A field robot's roof has a ridge that runs across the vehicle, with a straight member on each side of it. We need those members, 20 a year.

Measured from the vehicle's middle:
- Each member rests at both ends on a sheet support that reaches from 550 to 848 mm out. The support has M6 clearance holes at 590 and 730.
- Roof sheets lie on top, with M6 clearance holes at 570, 660, 760 and 825.
- The supports lie parallel to the roof sheets, 40 mm below them. Both slope at 14°.
- The end sheets' inner faces stand at 850.

A light roof cover will be added later, and nobody knows yet where it will be fixed. Allow for a hand leaning on the middle with 200 N. The roof stands outdoors all year.

Fixings come from above and below, and some of their places are still unknown. A slot along the whole length answers both, so the rail is 40 × 40 T-slot profile in 6063. It fills the 40 mm between support and roof sheet, and a nut can sit anywhere along it.

Between the supports 1,100 mm is free. With a second moment of area of about 115,000 mm⁴, 200 N in the middle bends the rail by 0.7 mm.

It is sawn to 1,690 mm. That leaves 5 mm to the sheet at each end and still gives the nut at 825 its full seat. Nothing is screwed into the ends, so they are not tapped, and the bar needs no drilling. The cut edges get a 0.3 mm chamfer for the hands that fit it.

CAD program (FreeCAD, mm):

```python
"""Ridge rail. Its length runs along z, which lies across the vehicle; z = 0 is the vehicle's middle."""

import FreeCAD as App
import Part
from FreeCAD import Vector

ENDS = (1, -1)
EDGE_BREAK = 0.3  # cut edges that a hand meets are brushed back so far
CELL, CORNER_R, CORE_D = 40, 4, 6.8
SLOT_W, SLOT_LIP, SLOT_ROOM, SLOT_FLOOR, SLOT_DEPTH = 8, 4.5, 20, 11, 12.25
PROFILE_WALL, CORNER_VOID = 2.5, 5
RIDGE_RAIL_L = 1690


def profile_bar(length):
    """40 x 40, with slots 8 wide, a tappable core and hollow corners."""
    half, bottom = CELL / 2, -length / 2
    shoulder = SLOT_DEPTH - (SLOT_ROOM - SLOT_FLOOR) / 2
    flank = [(SLOT_W / 2, -1), (SLOT_W / 2, SLOT_LIP), (SLOT_ROOM / 2, SLOT_LIP), (SLOT_ROOM / 2, shoulder), (SLOT_FLOOR / 2, SLOT_DEPTH)]
    outline = flank + [(-x, y) for x, y in flank[::-1]]
    points = [Vector(x, y - half, bottom) for x, y in outline]
    slot = Part.Face(Part.makePolygon(points + points[:1])).extrude(Vector(0, 0, length))

    block = Part.makeBox(CELL, CELL, length, Vector(-half, -half, bottom))
    block = block.makeFillet(CORNER_R, [e for e in block.Edges if abs(e.CenterOfMass.z) < 1e-3])

    cutters = [slot.rotated(Vector(0, 0, 0), Vector(0, 0, 1), angle) for angle in (0, 90, 180, 270)]
    cutters.append(Part.makeCylinder(CORE_D / 2, length, Vector(0, 0, bottom)))
    void_at = half - PROFILE_WALL - CORNER_VOID / 2
    for sx in ENDS:
        for sy in ENDS:
            corner = Vector(sx * void_at - CORNER_VOID / 2, sy * void_at - CORNER_VOID / 2, bottom)
            cutters.append(Part.makeBox(CORNER_VOID, CORNER_VOID, length, corner))
    return block.cut(cutters).Solids[0]


bar = profile_bar(RIDGE_RAIL_L)
end_edges = [e for e in bar.Edges if abs(abs(e.CenterOfMass.z) - RIDGE_RAIL_L / 2) < 1e-3]
result = bar.makeChamfer(EDGE_BREAK, end_edges)
Part.show(result)
```
